A drone needs a strobe that can be seen from every side. LEDs sit on a board inside its battery dock, and this part lets their light out all round. Heights are from its lower edge.
- Below, at 0: a plastic bowl whose rim is 24.6 x 38.4 outside, with bowed ends.
- Above, at 4.7: a deck, 32.4 x 47 outside. A soft gasket sits inside the deck's skirt, 1.15 to 2.25 in from the outside, and needs a level seat all round.
- Two screws, 29 apart on its long centreline, draw the deck down towards the bowl.
- A knock of 14 N on the battery, 44 above the upper edge, presses on one side.
- IP55, sunlight, frequent handling.
- Outside flush with both neighbours. 2,000 a year.

Light all round without gaps means one closed ring, and knocks rule out brittle acrylic. I mould it in polycarbonate, in a UV-stabilised grade, as the plain one yellows and turns brittle in sunlight.

The outside follows its neighbours: it flares from 24.8 x 38.6 at the bottom to 32.4 x 47 at the top over 4.7, so the band looks outward and down, towards people on the ground. That slope of about 40° also lets the ring leave a plain mould without slides.

The wall is 1.5 wide at the lower edge, enough for a glue seam on the bowl. Towards the top it widens to 2.4. The gasket reaches 2.25 in from the outside, so it lies fully on this ledge.

The knock tips the deck with 14 × 44 = 616 N·mm. The ring can only push back, and the screws hold the deck on its centreline. Across the width, the worse way, the lever is therefore half of 32.4, and 616 / 16.2 is about 38 N on one side of the ring, little for this section.

The model, in CadQuery:

```python
"""Beacon lens. Here z counts from the deck's upper face, so the lens's lower edge lies at z = -9 and its upper edge at -4.3."""

import math
import cadquery as cq

BOWL_ROWS = [(-14, 6, 7, 9, 3), (-13.1, 7.9, 11, 14, 2.9), (-11.4, 10.2, 15.5, 20, 2.7), (-9, 12.4, 19.3, 26, 2.5)]
LENS_ROWS = [BOWL_ROWS[-1], (-4.3, 16.2, 23.5, 34, 2)]
LENS_T = 1.5
LENS_LEDGE = 2.4


def pack_section(z, width, depth, radius, corner):
    sag = radius - math.sqrt(radius**2 - width**2)
    section = (
        cq.Workplane("XY", origin=(0, 0, z))
        .moveTo(-width, sag - depth)
        .threePointArc((0, -depth), (width, sag - depth))
        .lineTo(width, depth - sag)
        .threePointArc((0, depth), (-width, depth - sag))
        .close()
        .val()
    )
    return section.fillet2D(corner, section.Vertices())


def shrunk(row, inset):
    height, width, depth, radius, corner = row
    return (height, width - inset, depth - inset, radius - inset, max(corner - inset, 0.8))


low, high = LENS_ROWS
part = cq.Workplane(obj=cq.Solid.makeLoft([pack_section(*low), pack_section(*high)]))
# Its top is a ledge for the gasket
part = part.cut(
    cq.Workplane(
        obj=cq.Solid.makeLoft([pack_section(*shrunk(low, LENS_T)), pack_section(*shrunk(high, LENS_LEDGE))])
    )
)

result = part
```
